An indoor robot vehicle has a thin sheet skirt with a rubber safety strip glued round each end. This part stands behind the skirt and takes a bump into the chassis.

Datum: inner face of the skirt's end wall, vehicle centreline, floor.

- Skirt inside: side walls at ±306 mm, corner radius 48 mm, lower edge 25 mm up. Nothing may hang below it.
- Chassis nose: 5 mm plate against the end wall, ±230 mm wide, lower edge 50 mm up; a window above that edge spans ±100 mm.
- Two chassis brackets: 3 mm thick, against the side walls, 99 to 139 mm behind the end wall, lower edges 50 mm up.
- Strip's lead: 110 mm left of centre, looking outward, 36 mm up, in a bush for an 8 mm hole.
- Strip's end pieces: one M3 screw each side, 110 mm behind the end wall, 36 mm up, reaching 6 mm inside the side wall.
- Load: 500 N anywhere along the end.
- 100 a year, indoors.

The part has to back the skirt round three sides and meet three chassis edges that all end 50 mm above the floor. One flat bar, 25 × 6 mm, does this: it fills the height from 25 to 50 mm, so nose and brackets stand on its upper edge and are welded there.

Mild steel S235 bends and welds easily. The bar is bent into a U, 612 mm wide, with legs that run 139 mm back to the far edge of the brackets. The outer bend radius is 52 mm, so it clears the skirt's 48 mm corner.

Worst bending is under the nose's window. Taken alone and simply supported over those 200 mm, the bar sees 500 × 200 / 4 / 150 mm³ = 167 MPa, under the 235 MPa yield.

The 6 mm thickness also gives the M3 screws a full thread, so they need no nuts. These two holes and the 8 mm lead hole are drilled in a jig after bending, which keeps them true to the skirt.

The model, in CadQuery:

```python
"""Bumper rail. x points outward from the vehicle's middle, so the inner face of the skirt's end wall lies at x = 518; y = 0 is the centreline and z = 0 the floor."""

import cadquery as cq

END_X = 520
SIDE_Y = 308
COVER_T = 2
SKIRT_Z = (25, 176)
SKIRT_SEAM_X = 399
BUMPER_Z = (26, 46)
BUMPER_END = (401, 415)
RAIL = (6, 25)
RAIL_CORNER = 52
RAIL_HOLE = 8
WALL_CABLE = (110, 165)

INNER_X, INNER_Y = END_X - COVER_T, SIDE_Y - COVER_T
BUMPER_MID, BUMPER_END_X = sum(BUMPER_Z) / 2, sum(BUMPER_END) / 2
SIDE_BRACKET_X = (SKIRT_SEAM_X - 20, SKIRT_SEAM_X + 20)


def rounded_block(x, y, r):
    """A block of the rail's height from the legs' ends out to x, y to either side, with its outer corners rounded."""
    return (
        cq.Workplane("XY", origin=(SIDE_BRACKET_X[0], 0, SKIRT_Z[0]))
        .box(x - SIDE_BRACKET_X[0], 2 * y, RAIL[1], centered=(False, True, False))
        .edges("|Z and >X")
        .fillet(r)
    )


t = RAIL[0]
rail = rounded_block(INNER_X, INNER_Y, RAIL_CORNER).cut(
    rounded_block(INNER_X - t, INNER_Y - t, RAIL_CORNER - t)
)

cable_hole = (
    cq.Workplane("YZ", origin=(INNER_X, WALL_CABLE[0], BUMPER_MID))
    .circle(RAIL_HOLE / 2)
    .extrude(-t)
)
bumper_screws = (
    cq.Workplane("XZ", origin=(BUMPER_END_X, 0, BUMPER_MID))
    .circle(3 / 2)
    .extrude(INNER_Y, both=True)
)

result = rail.cut(cable_hole).cut(bumper_screws)
```
